Four small pinions a year are needed to drive the picking rollers of a cotton robot. Each sits on a gearmotor's 3 mm D shaft, whose flat is 1 mm from the axis, and meshes with an aluminium gear of 29 teeth, module 1, 20° pressure angle, 5 mm wide, at 23 mm centre distance. The pair works between two fixed plates 5.96 mm apart, and the big gear's lower face is 0.46 mm above the lower plate. The shaft and its flat reach through the whole space; the plates have 4.2 mm holes for it. The motor stalls at 0.32 N m and turns at 110 rpm, both ways. There is some dust and no regular oiling. A motor must come out without a puller or a set screw to reach.

Centre distance and mating gear leave 17 teeth. That is also about the fewest that a 20° cutter makes without undercut. At stall the tooth force is 0.32 / 0.0085 = 38 N, and the root stress about 38 / (5 × 0.3) = 25 MPa. Brass C360 carries that, cuts cleanly and runs better dry on aluminium than aluminium would.

The blank is turned, the D bore broached, and the teeth hobbed on that bore so that they run true. They are thinned a little for backlash, since the drive reverses and dust gets in.

Nothing fixes the pinion to its shaft. The bore is 3.06 mm, a sliding fit, and the two plates keep it in place with 0.56 mm of play. A boss 7 mm across and 0.4 mm high faces the lower plate, so only that small ring can rub there, not the teeth.

The part in CadQuery (millimetres):

```python
"""Roller pinion. Slides on the gearmotor's D shaft, shut in between the two plates, so that a motor can be changed.
Origin on the axis, at the teeth's lower face; the boss points along -z, to the lower plate."""

import math
import cadquery as cq

MODULE = 1
BACKLASH = 0.25
GEAR_W = 5
PINION_TEETH = 17
PINION_BORE = (3.06, 1.03)
PINION_BOSS = (7, 0.4)


def d_bore(diameter, flat):
    """The outline of a hole for a shaft with a flat toward +x."""
    radius = diameter / 2
    y = math.sqrt(radius**2 - flat**2)
    return (
        cq.Workplane("XY")
        .moveTo(flat, -y)
        .lineTo(flat, y)
        .threePointArc((-radius, 0), (flat, -y))
        .close()
    )


def spur_outline(teeth):
    """Involute teeth of 20 degrees, one of them on +x."""
    pitch = MODULE * teeth / 2
    base, root, tip = pitch * math.cos(math.radians(20)), pitch - 1.25 * MODULE, pitch + MODULE
    involute = lambda r: math.tan(math.acos(base / r)) - math.acos(base / r)
    half = lambda r: (math.pi * MODULE - BACKLASH) / (4 * pitch) + involute(pitch) - involute(max(r, base))
    spot = lambda r, a: (r * math.cos(a), r * math.sin(a))
    start, step = max(base, root + 0.1), 2 * math.pi / teeth
    outline = cq.Workplane("XY").moveTo(*spot(root, -half(start)))
    for a in (k * step for k in range(teeth)):
        outline = (
            outline.lineTo(*spot(start, a - half(start)))
            .threePointArc(spot(pitch, a - half(pitch)), spot(tip, a - half(tip)))
            .threePointArc(spot(tip, a), spot(tip, a + half(tip)))
            .threePointArc(spot(pitch, a + half(pitch)), spot(start, a + half(start)))
            .lineTo(*spot(root, a + half(start)))
            .threePointArc(spot(root, a + step / 2), spot(root, a + step - half(start)))
        )
    return outline.close()


pinion = spur_outline(PINION_TEETH).extrude(GEAR_W)
pinion = pinion.union(cq.Workplane("XY").circle(PINION_BOSS[0] / 2).extrude(-PINION_BOSS[1]))
pinion = pinion.cut(d_bore(*PINION_BORE).extrude(GEAR_W, both=True))

result = pinion
```
